A removable dome covers the batteries of a spraying drone, and this part seals it to the flat plate that it stands on. From the dome's axis, its flange runs from the wall at about 160 mm to 174 mm. Four tabs reach out to 190 mm, each 16 mm wide. M3 thumb screws stand in the plate at 182 mm, at 57.5° and every 90° from there. Seen from above, each tab reaches 11 mm clockwise and 5 mm anticlockwise of its screw. The screws are only finger-tight. At every battery change the dome is twisted 4° on the seal and lifted off. Fans keep the inside slightly above outside pressure. Expect spray mist, sun and rinse water. The yearly need is 150.

Finger-tight screws can't squeeze a ring of this size hard. The inside is under slight pressure, so a splash seal is enough, and a flat one will do. I cut it from 1 mm chloroprene sheet, which stands weather and water.

The ring runs from 160 to 174 mm, the full width of the flange, and follows the four tabs. Without rubber under the tabs, each screw would bend its tab down onto the plate and lift the flange beside it. The design squeeze is 0.15 mm, which is to be expected near the screws and less between them.

The screw holes are round, 3.4 mm, and not slotted. The gasket is stuck to the plate and stays there while the dome twists above it.

The model, in build123d:

```python
"""Dome gasket."""

import math
from build123d import *

CLEAR = {3: 3.4, 4: 4.5, 6: 6.4}
DOME_FLANGE_R = 174
GASKET_T = 1
GASKET_BORE_R = 160
THUMB_R, THUMB_ANGLES = 182, [57.5 + 90 * k for k in range(4)]  # a finger's width from the dome's wall
TAB_R, TAB_SIDES, TAB_BLEND = 190, (-11, 5), 6.5
UP = (Align.CENTER, Align.CENTER, Align.MIN)
Z = Vector(0, 0, 1)


def rod(d, at, along, length, mode=Mode.ADD):
    with Locations(Plane(at, z_dir=along)):
        Cylinder(d / 2, length, align=UP, mode=mode)


def bore(d, at, along, depth):
    rod(d, at, along, depth, Mode.SUBTRACT)


def swung(x, y, angle):
    a = math.radians(angle)
    return x * math.cos(a) - y * math.sin(a), x * math.sin(a) + y * math.cos(a)


THUMB_SCREWS = [swung(THUMB_R, 0, a) for a in THUMB_ANGLES]


def tabbed_disc(r):
    """A disc with a tab for each thumb screw."""
    with BuildSketch() as disc:
        Circle(r)
        with PolarLocations(TAB_R, len(THUMB_ANGLES), THUMB_ANGLES[0]), Locations((0, TAB_SIDES[0])):
            Rectangle(2 * (TAB_R - r), TAB_SIDES[1] - TAB_SIDES[0], align=(Align.MAX, Align.MIN))
        fillet([v for v in disc.vertices() if math.hypot(v.X, v.Y) < r + 1 and abs(v.Y) > 1], TAB_BLEND)
        fillet([v for v in disc.vertices() if math.hypot(v.X, v.Y) > TAB_R], 3)
    return disc.sketch


disc = tabbed_disc(DOME_FLANGE_R)
with BuildPart() as gasket:
    extrude(disc, GASKET_T)
    bore(2 * GASKET_BORE_R, (0, 0, 0), Z, GASKET_T)
    for x, y in THUMB_SCREWS:
        bore(CLEAR[3], (x, y, 0), Z, GASKET_T)

result = gasket.part
```
